Front left corner post of a sideboard with drawers beside it; 200 a year. Heights are from the floor, depths from the front face.

- Stands on a 3 mm pad; the top's underside is at 870.
- Right side, front rails: 32 deep, flush in front, with 10 mm dowels 16 deep, at heights 94, 144, 818 and 852, entering 20.
- Right side, drawer dividers: 20 high, 32 deep, centred at 380 and 596, entering 10.
- Right side, runners: 44 high, same centres, starting 32 deep, entering 10.
- Back, on the post's middle line: rail tenons 9.9 thick and 24 long, at heights 92 to 156 and 820 to 852; a floating panel 9.8 thick, entering 8.5, from 164 to 811.5.
- Left side: a plinth board, up to 98.
- Loads: 600 N down; 20 Nm at each tenon; 365 N from a divider when a child hangs on a drawer.
- The router takes 1 m.

So many pieces meet here that the joints set the section. I use teak, 40 mm wide and 55 mm deep, grain upright, 867 mm long, which the router can take.

The depth keeps the joints apart. The tenon mortises go 25 mm in from the back, and the dowel holes end 21 mm behind the front face, which leaves 9 mm of wood between them. In a post 40 mm deep they would run into each other. The width leaves 15 mm on each side of the 10 mm mortises, and 5 mm between the panel groove and the runner housings.

Each divider gets a housing 10 mm deep for its whole end, so 365 N bears on 320 mm², about 1.1 MPa. The runner housings are cut 23 mm in from the back with 5 mm corners, as a router leaves them. Mortises and groove share one 10 mm width and have round ends beyond the working length.

A countersunk hole at height 50 takes a screw from inside into the plinth board.

The part in CadQuery (millimetres):

```python
"""Left front post."""

import cadquery as cq

HEIGHT = 900
TOP_T = 30
CASE_H = HEIGHT - TOP_T
POST_W = 40
POST_D = 55
RAIL_T = 32
FLOOR_Z, LINTEL_Z = 174, 802  # bottom and top of the openings
UPPER, LOWER = (LINTEL_Z, CASE_H), (74, FLOOR_Z)  # heights of the rails
PAD_T = 3
GROOVE = 10
GROOVE_D = 10
GLUE_FIT = 0.1
TENON_L, SHOULDER = 24, 18
DOWEL_D = 10
DOWEL_DEPTH = 21
FRONT_DOWELS = {UPPER: (818, 852), LOWER: (94, 144)}
SCREW_D = 4
CLEARANCE = 0.5
RETURN_SCREW_Z = 50
DIVIDER_T, DIVIDER_D = 20, RAIL_T
DRAWER_PITCH = (LINTEL_Z - FLOOR_Z + DIVIDER_T) / 3
DRAWER_Z = [FLOOR_Z + k * DRAWER_PITCH for k in range(3)]
DIVIDER_Z = [z - DIVIDER_T / 2 for z in DRAWER_Z[1:]]
GUIDE_W = 10
GUIDE_H = 12
HOUSING_H, HOUSING_D, HOUSING_R = DIVIDER_T + 2 * GUIDE_H, POST_D - DIVIDER_D, 5

PANEL_Z = (FLOOR_Z - GROOVE_D, LINTEL_Z + GROOVE_D)
RAIL_TENONS = {level: (level[0] + SHOULDER, level[1] - SHOULDER) for level in (UPPER, LOWER)}

BACK = cq.Workplane("XZ", origin=(0, POST_D, 0))  # looks into the post
INNER = cq.Workplane("YZ", origin=(POST_W / 2, 0, 0))  # looks out of the post


def mortise(body, start, end, depth, width=GROOVE):
    """A round-ended slot in the back, full width from start to end."""
    slot = (
        BACK.center(0, (start + end) / 2)
        .slot2D(end - start + width, width, 90)
        .extrude(depth)
    )
    return body.cut(slot)


def runner_housings():
    return (
        BACK.pushPoints([(POST_W / 2, z) for z in DIVIDER_Z])
        .rect(2 * GUIDE_W, HOUSING_H)
        .extrude(HOUSING_D)
        .edges("|Y")
        .fillet(HOUSING_R)
    )


def divider_housings():
    return (
        BACK.pushPoints([(POST_W / 2 - GUIDE_W / 2, z) for z in DIVIDER_Z])
        .rect(GUIDE_W, DIVIDER_T + GLUE_FIT)
        .extrude(POST_D)
    )


def post():
    body = cq.Workplane("XY", origin=(0, 0, PAD_T)).box(
        POST_W, POST_D, CASE_H - PAD_T, centered=(True, False, False)
    )
    body = mortise(body, *PANEL_Z, GROOVE_D)
    for tenon in RAIL_TENONS.values():
        body = mortise(body, *tenon, TENON_L + 1)
    body = body.cut(runner_housings()).cut(divider_housings())
    dowels = [(RAIL_T / 2, z) for level in RAIL_TENONS for z in FRONT_DOWELS[level]]
    return (
        body.copyWorkplane(INNER)
        .pushPoints(dowels)
        .hole(DOWEL_D + GLUE_FIT, DOWEL_DEPTH)
        .copyWorkplane(INNER)
        .pushPoints([(POST_D / 2, RETURN_SCREW_Z)])
        .cskHole(SCREW_D + CLEARANCE, 2 * SCREW_D, 90)
    )


result = post()
```
